Each finger of a robotic hand has a slim linear drive. This is the section of its body that holds the gear motor. z counts from the tail pivot, x and y from the drive's axis.
- Behind, the motor housing ends at z 31.5. In front, the front housing starts at z 40.4. Both have the outline x ±5.7, y −8.1 to 5.7.
- The front housing has a 9 mm bore for a thrust bearing, whose back must be supported at z 41.6 against 1410 N. Keep this thrust off the gears.
- Gear motor: 10 mm in diameter, with a nose threaded M6 × 0.5, 2 mm long. Its output stands 0.2 mm past the nose.
- Two 1.6 mm tie rods pass at (4.2, 4.2) and (−4.2, −4.2).
- A circuit board, 9.5 × 0.8 mm, lies at y −6.2 to −7.0 and ends at z 39.8. A sensor tail is soldered to the outer face of its last 2 mm after closing.
- 4,000 a year.

The thrust must go past the gearbox, so the housing reaches forward with a spigot whose end face backs the bearing at z 41.6. The spigot is 8.97 mm across and also centres the housing in the front housing's 9 mm bore.

The gear motor screws into a wall 2.5 mm thick, up to its shoulder. Its 2 mm nose ends 0.5 mm short of the bearing face, and its output 0.3 mm short, so neither is touched. Behind the wall, a 10.1 mm bore takes the reducer.

I mill it from 6061, as the bore, thread and spigot must share one axis. The board's channel is broached, with a groove for each edge 0.1 mm wider than the board on each side. Tie rods pass through 1.7 mm holes. A window 5.2 mm wide in the belly, from z 35.9 to the front end, gives the soldering iron access to the sensor tail.

CAD program (CadQuery, mm):

```python
"""Reducer housing. The gear motor is screwed into its wall up to the shoulder; its spigot centres it in the front housing and backs the push bearing."""

import math

import cadquery as cq

MOTOR_SIZE = {"Finger": (10, 20), "Thumb": (8, 16)}
MOTOR_BORE = {kind: d + 0.1 for kind, (d, _) in MOTOR_SIZE.items()}
REDUCER_THREAD, REDUCER_NOSE = 6, {"Finger": 2, "Thumb": 1.5}
BODY_HALF, BODY_BELLY, BODY_CORNER = 5.7, -8.1, 1.2
MOTOR_SPLIT = 31.5
HOUSING_SPLIT = 40.4
TIE_RODS = [(4.2, 4.2), (-4.2, -4.2)]
INLINE_SEAT = 45.9  # the middle of the screw's collar
THRUST_BEARINGS = {"Push": (9, 3.6), "Pull": (7, 2.5)}  # behind the collar and before it: outside and height
SHIM = 0.2
COLLAR = 0.5
THRUST_FACE = -COLLAR - SHIM - THRUST_BEARINGS["Push"][1]
DRIVER_HALF = 4.75
DRIVER_T = 0.8
DRIVER_TOP = 6.2
THROAT = 2.2
DRIVER_BACK = DRIVER_TOP + DRIVER_T
REDUCER_WALL = REDUCER_NOSE["Finger"] + 0.5
WINDOWS = {  # over the board's back, where lead and flex tails are soldered once the case is shut, and then potted: half width, from, to
    "Reducer housing": [(2.6, HOUSING_SPLIT - 4.5, HOUSING_SPLIT + 2)],
}


def tie_rod_grooves(width, start, end):
    """The tie rods lie in grooves beside motor and reducer."""
    length = math.dist(*TIE_RODS) + width
    return cq.Workplane("XY", origin=(0, 0, start)).slot2D(length, width, 45).extrude(end - start)


def channel_corners():
    """The channel beside a motor: room for the chips, and a groove for each edge of the board."""
    half = [(3.2, 5), (4.2, 5.7), (4.2, DRIVER_TOP - 0.1), (DRIVER_HALF + 0.1, DRIVER_TOP - 0.1), (DRIVER_HALF + 0.1, DRIVER_BACK + 0.1)]
    return [(x, -y) for x, y in half] + [(-x, -y) for x, y in reversed(half)]


def windows(name, start, end):
    cutters = cq.Workplane("XY")
    for half, low, high in WINDOWS[name]:
        cutter = (
            cq.Workplane("XY", origin=(-half, start, low))
            .box(2 * half, end - start, high - low, centered=False)
            .edges("|Y")
            .fillet(1.6)
        )
        cutters = cutters.add(cutter)
    return cutters.combine()


face = INLINE_SEAT + THRUST_FACE
wall = face - REDUCER_WALL
base = cq.Workplane("XY", origin=(0, 0, MOTOR_SPLIT))

body = (
    cq.Workplane("XY", origin=(-BODY_HALF, BODY_BELLY, MOTOR_SPLIT))
    .box(2 * BODY_HALF, BODY_HALF - BODY_BELLY, HOUSING_SPLIT - MOTOR_SPLIT, centered=False)
    .edges("|Z")
    .fillet(BODY_CORNER)
)
spigot = (
    cq.Workplane("XY", origin=(0, 0, HOUSING_SPLIT))
    .circle((THRUST_BEARINGS["Push"][0] - 0.03) / 2)
    .extrude(face - HOUSING_SPLIT)
)
motor_bore = base.circle(MOTOR_BORE["Finger"] / 2).extrude(wall - MOTOR_SPLIT)
throat = base.center(0, -DRIVER_TOP / 2).rect(2 * THROAT, DRIVER_TOP).extrude(wall - MOTOR_SPLIT)
thread = base.circle(REDUCER_THREAD / 2).extrude(face - MOTOR_SPLIT)  # M6 x 0.5
channel = base.polyline(channel_corners()).close().extrude(HOUSING_SPLIT - MOTOR_SPLIT)
tie_rod_holes = base.pushPoints(TIE_RODS).circle(1.7 / 2).extrude(HOUSING_SPLIT - MOTOR_SPLIT)

result = (
    body.union(spigot)
    .cut(motor_bore)
    .cut(tie_rod_grooves(1.8, MOTOR_SPLIT, wall))
    .cut(throat)
    .cut(thread)
    .cut(channel)
    .cut(tie_rod_holes)
    .cut(windows("Reducer housing", BODY_BELLY, -DRIVER_TOP))
)
```
